A servo's second reduction gear has to turn around a fixed tower that houses the motor pinion. Measured from its axis and thrust seat, the tower tapers from 3.25 mm radius at z -5.8 to 3.19 mm at z -2.25, then a 1.55 mm radius post rises to the seat at z 0, and a 1.5 mm steel pin continues to a socket face at z 5.75. Nine millimetres away, a 10-tooth nylon pinion (module 0.3, 20°, shifted out 0.4) at z -4.45 to -2.0 drives it at 10:50. It drives a 31-tooth glass-filled nylon wheel (module 0.45, 25°, shifted in 0.35) at z 2.85 to 5.55, at 9:31 on the same 9 mm. A wheel passes below z -4.45 and another gear's end sits at z -1.95 on that far axis. It carries 0.053 N·m at stall, greased, from -20 to 60 °C. Yearly need: 200,000.

The input teeth sit beside the tower and the output teeth above it, so the gear becomes a bell. It is one acetal moulding, which runs against nylon on both sides, and the bell's open end lets the core out.

The bell is 4.6 mm in outside radius with a 1.1 mm wall, which clears the tower by about 0.28 mm. The 50-tooth wheel is a 1.5 mm band at its rim, fitted between the wheel below and the gear end above. The 9-tooth pinion on top is 3.25 mm long, enough to cover its 2.7 mm wide mate.

The pin supports only the top of the bell, so a hub reaches 1.2 mm down inside it and lengthens the 1.54 mm bore to about 4.9 mm of full bearing. A 0.5 mm pocket in the pinion's tip sinks the gate stub below the end face that meets the socket.

The part in CadQuery (millimetres):

```python
"""Second gear. Here z = 0 is the lower face of its 50-tooth wheel; the thrust seat lies at z = 3.9, 0.05 below the hub."""

import math
import cadquery as cq

INNER_R = 0.3
MESH_2 = dict(module=0.3, pressure_angle=20, pinion=10, wheel=50, shift=0.4, width=1.5, pinion_thinning=0.05, wheel_thinning=0.1)
MESH_3 = dict(module=0.45, pressure_angle=25, pinion=9, wheel=31, shift=0.35, width=2.7, pinion_thinning=-0.08, wheel_thinning=0.17)
GEAR_2_H = 9.5
GATE_POCKET_R, GATE_POCKET_H = 1.05, 0.5  # in the tip of gear 2, for the stub of its ring gate
BELL_R, BELL_WALL, BELL_H, BELL_HUB_H = 4.6, 1.1, 6.25, 1.2  # gear 2 covers the tower; a hub inside lengthens its bore
PIN_D = 1.5
GEAR_BORE_D = PIN_D + 0.04
PIN_BOSS_R, PIN_LEAD_IN = 1.55, 0.2


def level(z):
    return cq.Workplane("XY", origin=(0, 0, z))


def polar(radius, angle):
    return radius * math.cos(angle), radius * math.sin(angle)


def tooth_outline(module, pressure_angle, teeth, shift, thinning, z, turn):
    """Involute spur teeth with round roots at height z; the first tooth is turned by `turn` pitches from +x."""
    alpha, pitch = math.radians(pressure_angle), 2 * math.pi / teeth
    base = module * teeth / 2 * math.cos(alpha)
    tip, root = module * (teeth / 2 + 1 + shift), module * (teeth / 2 - 1.25 + shift)
    start = max(base, root + 0.3 * module)
    radii = (start, (start + tip) / 2, tip)

    def half_angle(radius):
        angle = math.acos(base / radius)
        return (math.pi / 2 + 2 * shift * math.tan(alpha) - thinning) / teeth + math.tan(alpha) - alpha - math.tan(angle) + angle

    outline = level(z).moveTo(*polar(start, turn * pitch - half_angle(start)))
    for k in range(teeth):
        middle = (k + turn) * pitch
        rising = [polar(r, middle - half_angle(r)) for r in radii]
        falling = [polar(r, middle + half_angle(r)) for r in reversed(radii)]
        outline = (
            outline.threePointArc(*rising[1:])
            .threePointArc(polar(tip, middle), falling[0])
            .threePointArc(*falling[1:])
            .threePointArc(polar(root, middle + pitch / 2), polar(start, middle + pitch - half_angle(start)))
        )
    return outline.close()


def wheel_outline(mesh, z):
    return tooth_outline(mesh["module"], mesh["pressure_angle"], mesh["wheel"], -mesh["shift"], mesh["wheel_thinning"], z, 0)


def pinion_outline(mesh, z, toward=180):
    """With a gap toward its wheel."""
    turn = (toward * mesh["pinion"] / 360 + 0.5) % 1
    return tooth_outline(mesh["module"], mesh["pressure_angle"], mesh["pinion"], mesh["shift"], mesh["pinion_thinning"], z, turn)


def drafted(radius, height, angle):
    """What is left of a radius after this height of draft."""
    return radius - height * math.tan(math.radians(angle))


def cone(bottom_r, top_r, height, z=0):
    """An upright cone with its lower face at height z."""
    return cq.Workplane(obj=cq.Solid.makeCone(bottom_r, top_r, height, pnt=cq.Vector(0, 0, z)))


def pin_bore(diameter, depth):
    """A plain bore for a gear pin, upward from its lead-in at z = 0."""
    return (
        cq.Workplane("XY")
        .circle(diameter / 2)
        .extrude(depth)
        .union(cone(diameter / 2 + PIN_LEAD_IN, diameter / 2, PIN_LEAD_IN))
    )


width, room_r, room_h = MESH_2["width"], BELL_R - BELL_WALL, BELL_H - BELL_WALL
hub_z = room_h - BELL_HUB_H

bell = cone(BELL_R, drafted(BELL_R, BELL_H - width, 1), BELL_H - width, width).faces(">Z").edges().fillet(0.8)
room = cone(room_r, drafted(room_r, room_h, 1), room_h).faces(">Z").edges().fillet(0.4)

result = (
    wheel_outline(MESH_2, 0)
    .extrude(width)
    .union(bell)
    .union(pinion_outline(MESH_3, BELL_H).extrude(GEAR_2_H - BELL_H))
    .cut(room)
    .union(cone(PIN_BOSS_R, PIN_BOSS_R + INNER_R, BELL_HUB_H, hub_z))
    .cut(pin_bore(GEAR_BORE_D, GEAR_2_H).translate((0, 0, hub_z)))
    .cut(cone(GATE_POCKET_R, GATE_POCKET_R + 0.1, GATE_POCKET_H, GEAR_2_H - GATE_POCKET_H))
)
```
